- Bearing for the main pivot of a welding positioner's boom. Four share the load. The rockers on the same shafts take four more of the same bush, which makes 160 a year.
- Shaft: ground hardened steel, 79.94 mm, standing still.
- Housing: a steel plate 15 mm thick, which can be bored to suit. Behind it is a welded hub with a 100 mm bore, kept full of grease.
- In front of the plate, 8.5 mm off, is a fixed steel face that guides the boom sideways. It needs about 0.5 mm of play.
- Load: about 50 kN each, across the shaft.
- Motion: swings of up to 64 degrees at 1.5 degrees a second.
- Welding dust outside.

Heavy load and very slow swings suit a greased plain bearing. Phosphor bronze runs well on hardened steel, and the bush is a simple turned piece.

The housing plate is only 15 mm thick, which is a short bearing. A flange of 8 mm lengthens the bore to 23 mm, or 21 mm between chamfers: 50,000 / (80 × 21) = 30 MPa. The same flange, 100 mm across, is the side guide and leaves the 0.5 mm of play.

The seat is 90 mm, so the wall is 5 mm. The bush ends flush with the plate's back and within the hub's 100 mm bore, where grease reaches it. It is turned 0.09 mm oversize for a press fit. Pressing closes the bore by about 0.07 mm, so I turn it to 80.07 mm. It then runs with about 0.06 mm on the shaft and needs no reaming. Chamfers of 1 mm lead in the press and the shaft.

The model, in FreeCAD:

```python
"""Boom bush."""

import FreeCAD as App
import Part
from FreeCAD import Vector

LEAD_IN = 1
PRESS, CLOSE_IN = 0.09, 0.07  # a bush is s6 outside and E6 inside, as in ISO 4379: its bore closes in as it is pressed
MAIN_D = 80
MAIN_BUSH = (MAIN_D, 90, 15, 100, 8)  # bore, seat, length, flange, flange thickness


def ends(part):
    heights = [e.CenterOfMass.z for e in part.Edges]
    low, high = min(heights), max(heights)
    return [e for e, z in zip(part.Edges, heights) if z < low + 1e-4 or z > high - 1e-4]


def make_bush(bore, seat, length, flange, flange_t):
    bush = Part.makeCylinder(flange / 2, flange_t)
    bush = bush.fuse(Part.makeCylinder((seat + PRESS) / 2, length, Vector(0, 0, flange_t)))
    bush = bush.cut(Part.makeCylinder((bore + CLOSE_IN) / 2, flange_t + length + 2, Vector(0, 0, -1)))
    bush = bush.removeSplitter()
    return bush.makeChamfer(LEAD_IN, ends(bush))


result = make_bush(*MAIN_BUSH)
Part.show(result)
```
